- This lid covers the avionics bay behind the wing of a petrol survey aircraft, and carries one engine's ignition and two switches. x runs forward from the main axle.
- Opening in the deck: x −336 to −186, 138 mm wide, rear corners 10 mm in radius. The deck is flat for 94 mm across, then rounds down at 34 mm radius.
- Foam tape, 5 × 3 mm, lies round the opening and across the wing's top at x −177; it seals when squeezed to 2 mm. The wing's trailing edge is at x −184; under the tape its skin lies 0.4 mm below the deck's top and rises forward at 12°.
- Rails 31 mm below the deck's top hold M3 nuts at x −318 and −204, y ±62.5.
- Ignition module: 54 × 40 × 26 mm, 120 g, centred at x −312, on a 4 mm foam pad, tied by a 20 mm strap 1 mm thick. Its lead needs a 12 mm grommet at x −328, y 34.
- Rocker switch, 19 × 12.7 mm, at x −238, y 24, which must not be knocked; master switch, 16 mm, at y −22.
- Light rain; opened often; 40 a year.

A curved lid with legs, a strap tunnel and a visor would take several formed and glued pieces. Printed in nylon powder it is one, and at 40 a year it needs no mould. It is painted.

The wall is 1.6 mm and follows the deck 2 mm above it, lapping the opening by 6.5 mm over the tape. Four 10 mm legs stand on the rails, so they set the tape's squeeze however hard the screws are turned. Each screw head sits 4 mm above the leg's foot, down a 7 mm bore, so a short M3 × 12 reaches the nut.

At the front an end wall closes the lid, and a visor reaches over the wing's trailing edge onto the tape there, to shed rain.

The ignition stands on a 3 mm seat with a 1.5 mm high tunnel for its strap. Ribs on both sides of the rocker switch stand 5.5 mm above the lid as guards.

CAD program (CadQuery, mm):

```python
"""Avionics hatch. The solid's z is from the seam of hull and deck, 82 below the deck's top; y is to the left."""

import math
import cadquery as cq

BOND = 0.15  # glue line
SEAM = BOND / 2
PLY_THICK = 9
POD_Z = 354  # the seam between hull and deck, at the widest line
POD_HALF, POD_DRAFT = 86, 6
DECK_RISE, DECK_R = 82, 34
POD_WALL = 1.6
POD_REAR = -358  # outer face of the firewall
POD_TOP = POD_Z + DECK_RISE
LONGERON_Z = 396
LONGERON_TOP = LONGERON_Z + PLY_THICK
HATCH_HALF, HATCH_R, HATCH_LAP = 69, 10, 6.5  # the deck's openings, and how far the lids lap them
HATCH_GAP = 2
LID_TOP = POD_TOP + HATCH_GAP + POD_WALL
HATCH_SCREW_Y, HATCH_SCREW_IN, HATCH_SEAT = 62.5, 18, 4
HATCH = (-336, -186)
MASTER_AT = (-238, -22)
SWITCH_AT = (-238, 24)
IGNITION_X = -46
IGNITION_SIZE = (54, 40)
IGNITION_SEAT, STRAP_WAY = 3, 1.5  # a bridge on the hatch, with the strap under it
WING_X = 128
WING_Z = 433
ROOT_CHORD = 446
SKIN = 1.0
FOIL_END = (0.7, 0.066)  # the wing's upper side is flat from here to the trailing edge
LEAD_HOLE = (-30, -34)
GROMMET_D = 12


def sin(a):
    return math.sin(math.radians(a))


def cos(a):
    return math.cos(math.radians(a))


def tan(a):
    return math.tan(math.radians(a))


def block(x0, x1, y0, y1, z0, z1):
    """A box between limits."""
    return cq.Workplane("XY").box(x1 - x0, y1 - y0, z1 - z0, centered=False).translate((x0, y0, z0))


def bosses(points, z, d, length):
    """Cylinders that rise from z."""
    return cq.Workplane("XY", origin=(0, 0, z)).pushPoints(points).circle(d / 2).extrude(length)


def pod_points(inset=0.0, past=0.0):
    """Half of the deck's section: seam, start, middle and end of the corner."""
    cy, cz = POD_HALF - (DECK_RISE - DECK_R) * tan(POD_DRAFT) - DECK_R / cos(POD_DRAFT), DECK_RISE - DECK_R
    corner = [(cy + (DECK_R - inset) * cos(a), cz + (DECK_R - inset) * sin(a)) for a in (POD_DRAFT, 48, 90)]
    return [(POD_HALF - inset / cos(POD_DRAFT) + past * tan(POD_DRAFT), -past), *corner]


def pod_half(inset, x0, x1, past=0.0):
    """Deck as a solid, z from the seam; it runs past the seam by past."""
    left = pod_points(inset, past)
    right = [(-y, z) for y, z in left]
    return (
        cq.Workplane("YZ", origin=(x0, 0, 0))
        .moveTo(*left[0])
        .lineTo(*left[1])
        .threePointArc(left[2], left[3])
        .lineTo(*right[3])
        .threePointArc(right[2], right[1])
        .lineTo(*right[0])
        .close()
        .extrude(x1 - x0)
    )


x0, x1 = HATCH
foot, top = LONGERON_TOP - POD_Z, LID_TOP - POD_Z
half = HATCH_HALF + HATCH_LAP
screws = [(x, side * HATCH_SCREW_Y) for x in (x0 + HATCH_SCREW_IN, x1 - HATCH_SCREW_IN) for side in (-1, 1)]

# the lid, with its screw bosses
outer = pod_half(-HATCH_GAP - POD_WALL, x0 - 20, x1 + 20)
plan = block(x0 - HATCH_LAP, x1, -half, half, -100, 100).edges("|Z and <X").fillet(HATCH_R + HATCH_LAP)
part = (
    outer.cut(pod_half(-HATCH_GAP, x0 - 21, x1 + 21, 1))
    .union(bosses(screws, foot, 10, 40))
    .intersect(outer)
    .intersect(plan)
    .cut(bosses(screws, foot, 3.4, 40))
    .cut(bosses(screws, foot + HATCH_SEAT, 7, 40))
)

x, y = SWITCH_AT
part = part.cut(block(x - 9.47, x + 9.47, y - 6.32, y + 6.32, 70, 90))  # rocker switch 19 x 12.7
for guard_y in (y - 9.8, y + 8.2):  # guards
    part = part.union(block(x - 10, x + 10, guard_y, guard_y + 1.6, top - 0.5, top + 5.5))

# the ignition module's bridge and lead hole; the rear power unit faces aft
length, width = IGNITION_SIZE
x = POD_REAR - IGNITION_X
bridge = block(x - length / 2, x + length / 2, -width / 2, width / 2, top, top + IGNITION_SEAT).cut(
    block(x - 11, x + 11, -width, width, top, top + STRAP_WAY)
)
part = part.union(bridge).cut(bosses([(POD_REAR - LEAD_HOLE[0], -LEAD_HOLE[1])], top - 3, GROMMET_D, 3))

part = part.cut(bosses([MASTER_AT], 70, 16.2, 20))

# on the wing's trailing edge, under the hatch's visor
slope = FOIL_END[1] / (1 - FOIL_END[0])
seal_x = x1 + 9
seal_z = WING_Z - POD_Z + SEAM + slope * (seal_x - WING_X + 0.7 * ROOT_CHORD)
normal = cq.Vector(-slope, 0, 1).normalized()
WING_SEAL = cq.Plane(origin=cq.Vector(seal_x, 0, seal_z) + normal * SKIN, xDir=(1, 0, slope), normal=normal)

# the end wall and the visor, which sheds the wing's rain
wall = block(x1 - POD_WALL, x1, -half, half, 60, top).cut(pod_half(-HATCH_GAP - POD_WALL / 2, x0, x1 + 20))
rear, front = (WING_SEAL.toWorldCoords((x, 0, HATCH_GAP)) for x in (-10, 4))
visor = (
    cq.Workplane("XZ")
    .polyline([(rear.x, rear.z), (front.x, front.z), (front.x, front.z + POD_WALL), (rear.x, top)])
    .close()
    .extrude(half, both=True)
)

result = part.union(wall.union(visor))
```
